Design the right ear of a toy puppy: a soft, hanging ear that children will grab. It must hold a sideways pull of 70 N and hurt nobody when the toy is thrown. The yearly need is 100,000.

Datum is the neck axis at the collar's foot, x back, y to the right, z up. The head is two shells, 1.8 mm thick, that close on each other at x 0. Their seam runs through the ear's hole, which goes in along y at y 34.4, z 60. It is 7 mm along x and 10 mm along z, with 2 mm corners. The head's surface there faces outward and 25° up. There are 7 mm of room inside, measured from the outer surface. The head is widest, 39.5 mm from the middle, at about z 38. The ear must stay within 55 mm of the middle plane.

Since the shells close round the hole, the ear can have a flange larger than the hole on the inside. It measures 11 × 18 mm and is 4 mm thick, so it reaches 4 mm past the hole above and below and cannot fold through. A shoulder of the same size bears on the outside. The peg between them is 0.15 mm oversize on each side, so the shells grip it without rattle.

TPE of 90 Shore A is soft enough for a thrown toy. At the hole about 55 mm² of it carry 70 N, or 1.3 MPa, against 15 MPa of strength.

The ear is injection moulded in one piece. It is about 58 mm long and 32 mm wide, hangs past the head's widest place and ends 49.5 mm from the middle. Its inner side is dished to save material. A 2 × 5 mm slot cores the thick root from inside, narrow enough that the peg does not collapse.

The part in build123d (millimetres):

```python
"""Right ear."""

import math
from bisect import bisect
from functools import cache
from build123d import *

WALL = 1.8
DRAFT = 1
SKULL = ((-27, -27, 27, 17.5, 58.5, 30, 1.7, 2.35), (-16, -35, 35, 12.5, 73, 33.5, 2, 2.4), (8, -39.5, 39.5, 5, 83, 38, 1.95, 2.8),
         (32, -32, 32, 12, 76, 41.5, 1.9, 2.45), (47, 0, 0, 42, 42, 42, 2, 2.15))
EAR = ((19.5, 2, 2, 45.5, 45.5, 45.5, 2.3, 2.3), (26, -3, 12.5, 41, 49.5, 45, 2.3, 2.3), (35, -3, 17.5, 40, 49.5, 44.5, 2.3, 2.3), (46, -8.5, 21, 39, 49.5, 42.5, 2.3, 2.3),
       (58, -10.5, 21, 35.5, 48, 39.5, 2.3, 2.3), (70, -8, 16.5, 29, 43, 35, 2.3, 2.3), (78, 3.5, 3.5, 31.5, 31.5, 31.5, 2.3, 2.3))
EAR_DISH = ((27, 5, 5, 40, 40, 40, 2.3, 2.3), (46, -4, 17, 32, 44.5, 38, 2.3, 2.3), (60, -6.5, 16.5, 27, 42, 34, 2.3, 2.3), (74, 4, 4, 26.5, 26.5, 26.5, 2.3, 2.3))
SNOUT_LEAN = 15
EAR_AT, EAR_LEAN, EAR_NECK, EAR_NECK_R = (0, 34.4, 60), 25, (7, 10), 2
EAR_FLANGE, EAR_FLANGE_T, EAR_GRIP = (11, 18), 4, 0.15  # the shells lie between a flange and a shoulder of this size, and squeeze the soft peg
EAR_CORE = (2, 5)  # a slot that cores the thick root, too narrow to let the peg fold
SNOUT_PLANE = Plane(Rot(0, -SNOUT_LEAN, 0))
EAR_PLANE = Plane((0, 0, 0), (0, 0, 1), (0, 1, 0))
EAR_SEAT = Plane(Pos(EAR_AT) * Rot(EAR_LEAN - 90, 0, 0))


def smooth(knots, table, x):
    """The row at x, on smooth curves through the table's rows."""
    steps = [b - a for a, b in zip(knots, knots[1:])]
    k = min(max(bisect(knots, x) - 1, 0), len(steps) - 1)
    t, h, row = (x - knots[k]) / steps[k], steps[k], []
    for column in zip(*table):
        rates = [(b - a) / s for a, b, s in zip(column, column[1:], steps)]
        inner = [(p * v + q * u) / (u + v) for p, q, u, v in zip(rates, rates[1:], steps, steps[1:])]
        slopes = [2 * rates[0] - inner[0], *inner, 2 * rates[-1] - inner[-1]]
        row.append((1 - t) ** 2 * ((1 + 2 * t) * column[k] + t * h * slopes[k]) + t * t * ((3 - 2 * t) * column[k + 1] + (t - 1) * h * slopes[k + 1]))
    return row


def section_at(rows, x):
    """Middle, half width, widest line, heights above and below it, and fullness. Sizes run on as squares, so that a row of no size ends in a dome."""
    full = [r for r in rows if r[4] > r[3]]
    table = []
    for row in rows:
        _, y0, y1, z0, z1, mid, up, down = row
        near = min(full, key=lambda r: abs(r[0] - row[0]))
        table.append(((y0 + y1) / 2, (y1 - y0) ** 2 / 4, mid, (z1 - z0) ** 2, (near[4] - near[5]) / (near[4] - near[3]), up, down))
    y, width, mid, height, share, up, down = smooth([r[0] for r in rows], table, x)
    return y, math.sqrt(width), mid, math.sqrt(height) * share, math.sqrt(height) * (1 - share), up, down


def skin_point(x, section, angle):
    y, half, mid, above, below, up, down = section
    c, s = math.cos(angle), math.sin(angle)
    high, n = (above, up) if s > 0 else (below, down)
    r = (abs(c) ** n + abs(s) ** n) ** (-1 / n)
    return Vector(x, y + half * r * c, mid + high * r * s)


@cache
def skin_wires(rows, inset, count, around=20):
    domed = [r[4] == r[3] for r in (rows[0], rows[-1])]
    x0, x1 = rows[0][0] - 1.5 * (not domed[0]), rows[-1][0] + 1.5 * (not domed[1])
    a0, a1 = (0 if domed[0] else 1.1), math.pi - (0 if domed[1] else 1.1)
    b0, b1 = a0 + 0.08 * domed[0], a1 - 0.08 * domed[1]
    wires = []
    for k in range(count):
        turn = b0 + (b1 - b0) * k / (count - 1)
        xs = [x0 + (x1 - x0) * (math.cos(a0) - math.cos(turn + d)) / (math.cos(a0) - math.cos(a1)) for d in (0, -0.01, 0.01)]
        here, before, after = [(x, section_at(rows, x)) for x in xs]
        points = []
        for j in range(around):
            angle = 2 * math.pi * j / around - math.pi / 2
            along = skin_point(*after, angle) - skin_point(*before, angle)
            normal = (skin_point(*here, angle + 0.1) - skin_point(*here, angle - 0.1)).cross(along).normalized()
            points.append(skin_point(*here, angle) - normal * inset)
        if k in (0, count - 1):
            flat = sum(p.X for p in points) / around
            points = [Vector(flat, p.Y, p.Z) for p in points]
        wires.append(Wire([Edge.make_spline(points, periodic=True, parameters=list(range(around + 1)))]))
    return Solid.make_loft(wires)


def skin(rows, inset=0, at=Plane.XY, count=21):
    """The solid lofted through rows, or the one that lies inset inside it. An end that is no dome runs on a little, to be cut."""
    return skin_wires(rows, inset, count).moved(at.location)


def slope(degrees):
    return math.tan(math.radians(degrees))


def along_y(x, y, z, way=1):
    return Plane((x, y, z), (1, 0, 0), (0, way, 0))


def block(at, size, start, end, draft=DRAFT, r=0):
    """A box with corner radius r, of the given size at start, which widens by its draft toward end."""
    with BuildPart() as part:
        for level, grown in ((start, 0), (end, abs(end - start) * slope(draft))):
            with BuildSketch(at.offset(level)):
                if r:
                    RectangleRounded(size[0] + 2 * grown, size[1] + 2 * grown, r + grown)
                else:
                    Rectangle(size[0] + 2 * grown, size[1] + 2 * grown)
        loft(ruled=True)
    return part.part


def cut(*tools):
    add(list(tools), mode=Mode.SUBTRACT)


@cache
def make_right_ear():
    seat, stem = EAR_SEAT, along_y(*EAR_AT)
    with BuildPart() as shoulder:
        add(block(stem, EAR_FLANGE, -5, 12, DRAFT, EAR_NECK_R + 1))
        split(bisect_by=seat.offset(-0.1))
    with BuildPart() as dish:
        add(skin(EAR_DISH, 0, EAR_PLANE, 11))
        cut(shoulder.part)
    with BuildPart() as flange:  # it lies on the inside of both head shells
        add(block(stem, EAR_FLANGE, -14, 4, 0, EAR_NECK_R + 1))
        add(skin(SKULL, WALL, SNOUT_PLANE), mode=Mode.INTERSECT)
        split(bisect_by=seat.offset(-WALL - EAR_FLANGE_T))
    with BuildPart() as peg:
        add(block(stem, [v + 2 * EAR_GRIP for v in EAR_NECK], -10, 4, 0, EAR_NECK_R + EAR_GRIP))
        split(bisect_by=seat.offset(-WALL - EAR_FLANGE_T / 2))
        add(flange.part)
    with BuildPart() as ear:
        add(skin(EAR, 0, EAR_PLANE, 19))
        cut(dish.part)
        add(peg.part)
        with BuildPart(mode=Mode.ADD):
            add(shoulder.part)
            split(bisect_by=seat.offset(3), keep=Keep.BOTTOM)
        cut(block(stem, EAR_CORE, 7, -12, DRAFT, 0.9))
    return ear.part


result = make_right_ear()
```
